- Job: the outer shell of a service hatch in a printer's back. It folds down through 177°.
- Opening: 1044 x 320 mm; leave an even seam. Datum: the opening's middle, on the outer face.
- Behind it, the frame's face lies 22 mm in and carries magnets 4 mm thick, on which the hatch closes.
- Two hinges at the bottom: M6 screws at x = ±382 and ±418, y = -142. Each brakes with 6 N m.
- A handle at the top: two M5 screws at x = ±95, y = 143, pulled by hand.
- A flat stiffening frame of 1.5 mm sheet lies inside, flush with the rim.
- Indoors, with a warm chamber behind; 150 a year.

A flat sheet a metre wide would flap, so the skin is a shallow pan: 1.5 mm DC01, laser-cut, with all four edges folded inward.

It measures 1040 x 316 mm, which leaves a 2 mm seam all round. The rim is 18 mm deep, exactly the 22 mm to the frame less the 4 mm magnets, so the hatch rests on the magnets with its face flush. With the inner frame welded to the rim, the pan resists twisting better when someone pulls at one end of the handle.

The hinge holes are 6.6 mm, for M6 screws into threads behind the sheet, because 1.5 mm of sheet holds only one and a half turns of an M6 thread. The handle's holes are 6.4 mm, for M5 clinch nuts pressed in from inside. Its screws can then be changed with the hatch closed up.

The model, in CadQuery:

```python
"""Hatch skin."""

import cadquery as cq

T = 1.5
SEAM = 4
BOSS_L = 15
CLEAR = {3: 3.4, 4: 4.5, 5: 5.5, 6: 6.6}  # clearance holes, ISO 273 medium
CLINCH_HOLE = 6.4
DOOR_T = BOSS_L + 2 * T
HATCH_W = 1040
HATCH_Z = 1025
HATCH_H = 316
HATCH_HINGE_X = 400
HATCH_HANDLE_Z = 1328
TORQUE_HOLES = (36, 36)
HANDLE_SCREWS = 190
BOTH = (-1, 1)


def span(length, middle=0):
    return middle - length / 2, middle + length / 2


def fold(w, length, deep, t=T):
    """A sheet on z = 0 with its two edges along Y folded up."""
    outside = cq.Workplane("XY").box(w, length, deep, centered=(True, True, False)).edges("|Y and <Z").fillet(2 * t)
    inside = (
        cq.Workplane("XY", origin=(0, 0, t))
        .box(w - 2 * t, length, deep, centered=(True, True, False))
        .edges("|Y and <Z")
        .fillet(t)
    )
    return outside.cut(inside)


def pan(w, h, deep, t=T):
    """A sheet on z = 0 with its four edges folded up."""
    sides = fold(w, h - 4 * t, deep, t)
    ends = fold(h, w - 4 * t, deep, t).rotate((0, 0, 0), (0, 0, 1), 90)
    return sides.union(ends)


HATCH_SCREW_XS, HATCH_SCREW_ZS = [x for s in BOTH for x in span(TORQUE_HOLES[1], s * HATCH_HINGE_X)], span(TORQUE_HOLES[0], HATCH_Z)
HATCH_MID = HATCH_Z + (HATCH_H + SEAM) / 2

result = (
    pan(HATCH_W, HATCH_H, DOOR_T)
    .pushPoints([(x, HATCH_SCREW_ZS[1] - HATCH_MID) for x in HATCH_SCREW_XS])
    .circle(CLEAR[6] / 2)
    .cutBlind(T)
    .pushPoints([(x, HATCH_HANDLE_Z - HATCH_MID) for x in span(HANDLE_SCREWS)])
    .circle(CLINCH_HOLE / 2)
    .cutBlind(T)
)
```
